The inner cover closes a crawling toy's belly, clamps its contents and carries the wings. Millimetres; x from the face, z from the floor.

Belly rim: z 14.2; half width 9.6 at x 14, 12 at x 23 to 38, 8 at x 58; ends at x 67. Leg notches cut it at x 14 to 31 and 36 to 41; the cover's front stands on two 1 mm keels at y ±3.8, x 14 to 22.6, top z 14.2.
Screws, 1.7 x 6, from below at (36.25, ±4.75): heads at z 9.8, under 3.7 recesses floored at z 10.8.
Soft leg frame: rails at y ±6.5 and 3.7 eyes round the screws, top z 13.1. Thighs reach z 14.5 outside y 7.5, x 16 to 30. Its motor arch, x 26.4, tops at z 17.6 and needs 0.3 squeeze.
Switch: top z 10.7, x 37, pins and wires along its middle.
Wing pegs, 1.3 x 2.6, from above: (19, 0) and (36.25, ±4.75) to z 17.7; (59.6, ±4.65) to z 15.4. The tail pair can pull up with 98 N and flanks a 4.1 boss, top z 17.5. Crown: z 19.2 to 22 at x 43 to 57.

1,000,000 a year.

One piece has to press down at three different heights, so I make a thin dome with ribs that reach down to each. It is injection moulded in ABS with a 1 mm wall; the cavity forms the dome and peg sockets, and the core forms the ribs and bosses.

Two 3.5 mm bosses pass through the frame's eyes into the belly's recesses, and 4.8 mm collars above them hold the eyes down. The arch rib stops at z 17.3, which gives the 0.3 mm squeeze, and its feet stand on the rails. A web between the bosses presses on both edges of the switch; a 1.7 mm slot in it lets pins and wires through.

The peg sockets have 0.2 mm of play for glue and a flared mouth. Two sit in the tops of the screw bosses, so wing loads there go straight to the screws. The tail pair has no such hold. With the screws alone, its 98 N would bend the dome just behind the collars, 21 mm away, with about 2060 N mm; the section modulus there is about 26 mm³, so the rim would see about 80 MPa, twice what ABS bears. So a bead of ABS cement joins cover and belly rim from x 43 round the tail: about 56 mm of 1 mm rim, which the pull loads with under 3 MPa, within what such a joint bears. It is laid just before the cover goes on. The cover then no longer opens, so motor and switch are tried first. The rim is cut away 1 mm high over the front and middle thighs.

The model, in build123d:

```python
"""Inner cover. The inner cover clamps motor, switch and leg frame, and carries the wing shell"""

import math
from build123d import *

PARTING = 14.2  # the belly's rim, on which the cover sits; cemented from x 43 round the tail
DRAFT = 0.6  # degrees, on ribs and bosses
RIB, ROOT_R = 1.0, 0.3
PLAY, LEAD_IN = 0.2, 0.3  # the play of a peg or spigot, on its diameter
COVER_ROWS = [(13, 7, 20.2), (17, 9.7, 20.7), (22, 11.5, 21.1), (30, 12.2, 21.4), (38, 12.1, 21.6), (44, 11.6, 21.8), (49, 10.7, 21.8), (54, 9.5, 21.5),
              (58, 8.1, 20.5), (62, 6.1, 19), (65, 3.8, 17.4), (66.8, 1.4, 15.8)]
COVER_FULL, COVER_WALL, COVER_FRONT = 2.4, 1.0, 14.3
WELL_FLOOR = 7.2
LEG_Z = 12.2
RAIL_DEPTH = 1.8
RAIL_BOTTOM, RAIL_TOP = LEG_Z - RAIL_DEPTH / 2, LEG_Z + RAIL_DEPTH / 2
MOTOR_Z = 13.0
MOTOR_D = 6.0
CRADLE_WIDTH = 14.0
SADDLE_X = 26.4
SADDLE_WALL = 1.6
SADDLE_SQUEEZE = 0.3
SADDLE_R = MOTOR_D / 2 + SADDLE_WALL
SWITCH_WIDTH = 3.7
SWITCH_HEIGHT = 3.5
SWITCH_TOP = WELL_FLOOR + SWITCH_HEIGHT
WIRE_WAY = 1.7
WIRE_WAY_TOP = 17.0
SCREW_LENGTH = 6.0
PILOT_D = 1.35
BOSS_D = 3.5
TIP_ROOM = 0.7
COVER_SCREW_X, COVER_SCREW_Y, COVER_SCREW_Z = 36.25, 4.75, 9.8
COVER_SCREWS = [(COVER_SCREW_X, side * COVER_SCREW_Y) for side in (-1, 1)]
BOSS_END = COVER_SCREW_Z + RIB
COLLAR_D = 4.8
DOOR_SCREW_X = 59.6
DOOR_BOSS_D = 4.1
BLADE_THICK, BLADE_WIDTH, BLADE_R, SOCKET_FLOOR = 1.3, 2.6, 0.5, 1.2
WING_PEG_END, TAIL_PEG_END, TAIL_PEG_Y = 17.7, PARTING + SOCKET_FLOOR, (DOOR_BOSS_D + BLADE_WIDTH + PLAY) / 2 + RIB + PLAY
WING_PEGS = [(19, 0, WING_PEG_END), *[(x, y, WING_PEG_END) for x, y in COVER_SCREWS], *[(DOOR_SCREW_X, side * TAIL_PEG_Y, TAIL_PEG_END) for side in (-1, 1)]]
ACROSS = Plane.XZ  # sketches of (x, z), extruded across the body


def level(z):
    return Plane.XY.offset(z)


def lean(height, degrees=DRAFT):
    return height * math.tan(math.radians(degrees))


def arch(x, half, base, crown, full):
    """A body's section at x: half a superellipse that leans in by 2 degrees from its base."""
    slant = min(lean(abs(crown - base), 2), half / 3)
    turns = [k * math.pi / 200 for k in range(201)]
    rises = [math.sin(t) ** (2 / full) if 0 < k < 200 else 0 for k, t in enumerate(turns)]
    fine = Wire.make_polygon([(x, (half - slant * r) * math.copysign(abs(math.cos(t)) ** (2 / full), math.cos(t)), base + (crown - base) * r)
                              for t, r in zip(turns, rises)], close=False)
    points = fine.positions([k / 12 for k in range(13)])
    ways = [Vector(0, -slant, way * (crown - base)).normalized() * (fine.length / 12) for way in (1, -1)]
    return Wire([Edge.make_spline(points, ways, parameters=list(range(13)), scale=False), Edge.make_line(points[-1], points[0])])


def stations(rows, count):
    """Rows at even steps along the smooth line through the given ones."""
    return [tuple(p) for p in Edge.make_spline([Vector(r) for r in rows]).positions([k / (count - 1) for k in range(count)])]


def inset(rows, base, wall):
    """The rows of the room inside a wall, as a ball of that radius rolls along it."""
    fine, side, room = stations(rows, 600), math.copysign(1, rows[0][2] - base), []
    for x, _, _ in fine:
        near = [(r, math.sqrt(wall ** 2 - (r[0] - x) ** 2)) for r in fine if abs(r[0] - x) < wall]
        half, high = min(r[1] - s for r, s in near), min(side * (r[2] - base) - s for r, s in near)
        if fine[0][0] + wall < x < fine[-1][0] - wall and half > 0.8 and high > 0.5:
            room.append((x, half, base + side * high))
    return [room[round(k * (len(room) - 1) / 23)] for k in range(24)]


def hull(rows, full, wall=0.0, base=PARTING, count=24):
    """A smooth solid through the rows, flat at base. With a wall it is the room inside, which runs past the base."""
    side = math.copysign(1, rows[0][2] - base)
    rows = inset(rows, base, wall) if wall else rows
    solid = Solid.make_loft([arch(x, half, base - side * 0.3, crown, full) for x, half, crown in stations(rows, count)])
    return solid.split(level(base - side * (0.2 if wall else 0)), Keep.TOP if side > 0 else Keep.BOTTOM)


def rib(x, y, length, width, root, tip):
    """A drafted rib that has its length and width at its tip."""
    grow = 2 * lean(abs(tip - root))
    foot = Plane((x, y, root), x_dir=(1, 0, 0), z_dir=(0, 0, tip - root))
    return Solid.extrude_taper(Face.make_rect(length + grow, width + grow, foot), (0, 0, tip - root), DRAFT)


def boss(x, y, d, root, tip):
    """A drafted boss, peg or cored hole that has its diameter at its tip."""
    return Solid.make_cone(d / 2 + lean(abs(tip - root)), d / 2, abs(tip - root), Plane((x, y, root), z_dir=(0, 0, tip - root)))


def blade(x, y, grow, root, tip):
    """A drafted flat peg with round edges, or, grown by this much across, its socket or the socket's boss."""
    solid = rib(x, y, BLADE_THICK + grow, BLADE_WIDTH + grow, root, tip)
    return solid.fillet(BLADE_R + grow / 2, solid.edges().group_by(Axis.Z)[1])


def with_lead_in(solid, tip, size=LEAD_IN):
    return solid.chamfer(size, None, solid.edges().filter_by_position(Axis.Z, tip - 0.01, tip + 0.01))


def spigot(x, y, d, root, tip, size=LEAD_IN):
    """A boss with a lead-in round its tip."""
    return with_lead_in(boss(x, y, d, root, tip), tip, size)


def height_at(skin, x, y):
    return max(point.Z for point, _ in skin.find_intersection_points(Axis((x, y, PARTING), (0, 0, 1))))


def lead_in(x, y, z, d, into, size=LEAD_IN):
    """The chamfer at the mouth of a hole that goes up (1) or down (-1) from z."""
    return Solid.make_cone(d / 2 + size, d / 2 - 0.1, size + 0.1, Plane((x, y, z), z_dir=(0, 0, into)))


def cover_body(wall=0.0):
    return hull(COVER_ROWS, COVER_FULL, wall).split(Plane((COVER_FRONT + wall, 0, PARTING), z_dir=(1, 0, -lean(1, 2))))


def cover_relief():
    """Room for the front and middle thighs, which rise past the belly's rim."""
    with BuildPart() as tool:
        with BuildSketch(ACROSS.offset(CRADLE_WIDTH / 2 + 0.5)):
            Polygon((COVER_FRONT + 0.8, PARTING - 0.1), (COVER_FRONT + 1.6, PARTING + 1), (29, PARTING + 1), (30.6, PARTING - 0.1), align=None)
        extrude(amount=30, dir=(0, -1, 0))
        mirror(about=Plane.XZ)
    return tool.part


skin, above = cover_body(), 24
with BuildPart() as fittings:
    # An arch squeezes the saddle onto the motor and stands on the leg frame's rails
    add(rib(SADDLE_X, 0, RIB, CRADLE_WIDTH, above, RAIL_TOP))
    add(rib(SADDLE_X, 0, 3, 2 * SADDLE_R + 0.4, RAIL_BOTTOM, MOTOR_Z + SADDLE_R - SADDLE_SQUEEZE), mode=Mode.SUBTRACT)
    # A web between the screw bosses stands on both edges of the switch, astride its pins and the wires
    add(rib(COVER_SCREW_X, 0, RIB, 2 * COVER_SCREW_Y, above, RAIL_TOP))
    add(rib(COVER_SCREW_X, 0, RIB - 2 * lean(RAIL_TOP - SWITCH_TOP), SWITCH_WIDTH, RAIL_TOP, SWITCH_TOP))
    add(rib(COVER_SCREW_X, 0, 2 * RIB, WIRE_WAY - 2 * lean(WIRE_WAY_TOP - SWITCH_TOP), SWITCH_TOP - 0.1, WIRE_WAY_TOP), mode=Mode.SUBTRACT)
    # Screw bosses go through the leg frame's eyes, and their collars hold these down
    for x, y in COVER_SCREWS:
        add(boss(x, y, COLLAR_D, above, RAIL_TOP))
        add(spigot(x, y, BOSS_D, RAIL_TOP, BOSS_END, 0.2))
    # Bosses for the wing shell's other pegs; the two at the tail flank the belly's 4.1 boss, and keep the tail in line
    for x, y, end in WING_PEGS:
        if (x, y) not in COVER_SCREWS:
            add(blade(x, y, PLAY + 2 * RIB, above, end - SOCKET_FLOOR))
with BuildPart() as cover:
    add(skin)
    add(fittings.part.split(level(PARTING + 0.1), Keep.BOTTOM))
    add(cover_body(COVER_WALL) - fittings.part, mode=Mode.SUBTRACT)
    ceiling = max(cover.faces(), key=lambda face: len(face.inner_wires()))
    fillet([edge for root in ceiling.inner_wires() for edge in root.edges()], ROOT_R)
    add(cover_relief(), mode=Mode.SUBTRACT)
    for x, y in COVER_SCREWS:
        add(boss(x, y, PILOT_D - 0.05, BOSS_END, COVER_SCREW_Z + SCREW_LENGTH + TIP_ROOM), mode=Mode.SUBTRACT)
        add(lead_in(x, y, BOSS_END, PILOT_D, 1, 0.2), mode=Mode.SUBTRACT)
    # Sockets for the wing shell's pegs
    for x, y, end in WING_PEGS:
        add(blade(x, y, PLAY, above, end), mode=Mode.SUBTRACT)
        with BuildSketch(level(height_at(skin, x, y) - 2 * LEAD_IN)):
            with Locations((x, y)):
                RectangleRounded(BLADE_THICK, BLADE_WIDTH, BLADE_R)
        extrude(amount=3, taper=-20, mode=Mode.SUBTRACT)

result = cover.part
```
